A drone's electronics bay draws its cooling air through the wall on its right side, and a USB lead leaves there too. The bay lies between two plates 30 mm apart. Measured from the body's centre, their edge at the waist is at y = 63, and from about x = ±35 it slants outward at 45 degrees beside the arms; the arm blocks begin 101 mm out on the diagonals. Standoffs of 5 mm across flats stand at (±35.5, 53), and one M3 screw rises through the floor at (4.5, 55). The fan, 25 by 25 by 10 mm with holes at a 20 mm pitch, sits inside at x = -14 and mid-height; it is held at two opposite corners. The lead's grommet needs an 8 mm hole in a 1.5 mm panel at x = 15. Fingers must stay out of the fan. Yearly need: 100.

The fan sets the layout. It nearly fills the height, so its 25.6 mm square seat is cut slightly into the ribs that run along the upper and lower edges. In front of it a grille of five slots, each 3.4 mm wide with 1.2 mm bars between, keeps fingers out and leaves about 280 mm² open.

The wall is 2.5 mm thick, too much for the grommet, so a 14 mm recess on the inside thins it to 1.5 mm there. Lugs slip over the two standoffs, and a boss between fan and grommet takes a threaded insert for the floor screw. Short wings follow the slanted plate edges and end 88 mm out, clear of the arm blocks. Printing in PA12 powder forms grille, ribs and recess in one piece without a mould, which 100 a year would not repay.

The part in build123d (millimetres):

```python
"""Right wall."""

import math
from build123d import *

GAP = 30  # between the two body plates
BODY_X, WAIST_Y, LOBE_R, LOBE_W = 123.5, 63, 119, 39
WAIST_POST = (35.5, 53)
M25_HOLE = 2.9
INSERT_D = 4
INSERT_BOSS = (9, 6)
WALL_T, WALL_INSET, WALL_PLAY, WING_R = 2.5, 2, 0.3, 88
WALL_RIB = 6  # along the upper and lower edge, from standoff to standoff
LUG_HOLE, LUG_D, PANEL_PLAY = 6.4, 10, 0.3
SIDE_WALL_SCREW = (4.5, 55)
GROMMET_X = 15
GROMMET_HOLE = 8
GROMMET_PANEL = 1.5
GROMMET_SEAT_D = 14
INTAKE_X, GRILLE_W, GRILLE_PITCH, GRILLE_SLOTS = -14, 3.4, 4.6, (12, 20, 22, 20, 12)  # the intake fan, in the right wall
INTAKE_FAN = (25, 10)
FAN_PITCH = 0.8
UP = (Align.CENTER, Align.CENTER, Align.MIN)
ROOT2 = math.sqrt(2)


def four(x, y):
    return [(x, y), (-x, y), (-x, -y), (x, -y)]


def grid(size):
    return four(size[0] / 2, size[1] / 2)


def polar(r, angle, across=0):
    a = math.radians(angle)
    return r * math.cos(a) - across * math.sin(a), r * math.sin(a) + across * math.cos(a)


INTAKE_SCREWS = grid([FAN_PITCH * INTAKE_FAN[0]] * 2)[::2]
WALL_Y = WAIST_Y - WALL_INSET
WALL_H = GAP - WALL_PLAY


def body_outline(inset=0):
    """An octagon with a notch in each side, which leaves a lobe for each arm."""
    x, y, r, t = BODY_X - inset, WAIST_Y - inset, LOBE_R - inset, LOBE_W / 2 - inset
    quarter = [(x, r * ROOT2 - x), polar(r, 45, t), (y - t * ROOT2, y)]
    half = quarter + [(-u, v) for u, v in reversed(quarter)]
    with BuildSketch() as outline:
        Polygon(*half, *[(-u, -v) for u, v in half], align=None)
    return outline.sketch


def wall_blank(keep, lugs, rib_at, rib, bosses):
    """The part of the body's rim that lies in the polygon keep, with a lug round each standoff, a rib along both edges and a boss for each screw."""
    with BuildSketch() as plan:
        add(body_outline(WALL_INSET))
        add(body_outline(WALL_INSET + WALL_T), mode=Mode.SUBTRACT)
        for post, root in lugs:
            SlotCenterPoint(((post[0] + root[0]) / 2, (post[1] + root[1]) / 2), post, LUG_D)
        add(body_outline(WALL_INSET), mode=Mode.INTERSECT)
        Polygon(*keep, align=None, mode=Mode.INTERSECT)
    with BuildPart() as wall:
        extrude(plan.sketch, amount=WALL_H, dir=(0, 0, 1))
        with Locations((*rib_at, 0), (*rib_at, WALL_H - WALL_T)):
            Box(*rib, WALL_T, align=UP)
        with Locations(*[post for post, root in lugs]):
            Hole(LUG_HOLE / 2)
        with Locations(*bosses):
            Cylinder(INSERT_BOSS[0] / 2, INSERT_BOSS[1], align=UP)
            Cylinder(INSERT_D / 2, INSERT_BOSS[1], align=UP, mode=Mode.SUBTRACT)
    return wall.part


def side_wall(hole_x, hole_d):
    """Closes the waist on the +y side, with a short wing along each lobe."""
    keep = [polar(WING_R, 45), polar(WING_R, 45, LOBE_W), polar(WING_R, 135, -LOBE_W), polar(WING_R, 135), (0, 0)]
    x, y = WAIST_POST
    rib = (0, WALL_Y - WALL_T - WALL_RIB / 2), (2 * x, WALL_RIB)
    with BuildPart() as wall:
        add(wall_blank(keep, [((s * x, y), (s * x, WALL_Y - 1)) for s in (1, -1)], *rib, [SIDE_WALL_SCREW]))
        with Locations((hole_x, WALL_Y, GAP / 2)):
            Cylinder(hole_d / 2, 3 * WALL_T, rotation=(90, 0, 0), mode=Mode.SUBTRACT)
    return wall.part


blank = side_wall(GROMMET_X, GROMMET_HOLE)
with BuildPart() as wall:
    add(blank)
    with Locations((GROMMET_X, WALL_Y - WALL_T, GAP / 2)):
        Cylinder(GROMMET_SEAT_D / 2, 2 * (WALL_T - GROMMET_PANEL), rotation=(90, 0, 0), mode=Mode.SUBTRACT)
    inside = Plane((INTAKE_X, WALL_Y - WALL_T, GAP / 2), x_dir=(1, 0, 0), z_dir=(0, -1, 0))
    with BuildSketch(inside):
        Rectangle(*[INTAKE_FAN[0] + 2 * PANEL_PLAY] * 2)
    extrude(amount=INTAKE_FAN[1], mode=Mode.SUBTRACT)  # the fan's seat between the ribs
    with BuildSketch(inside):
        for k, length in enumerate(GRILLE_SLOTS, -(len(GRILLE_SLOTS) // 2)):
            with Locations((k * GRILLE_PITCH, 0)):
                SlotOverall(length, GRILLE_W, rotation=90)
        with Locations(*INTAKE_SCREWS):
            Circle(M25_HOLE / 2)
    extrude(amount=-WALL_T, mode=Mode.SUBTRACT)

result = wall.part
```
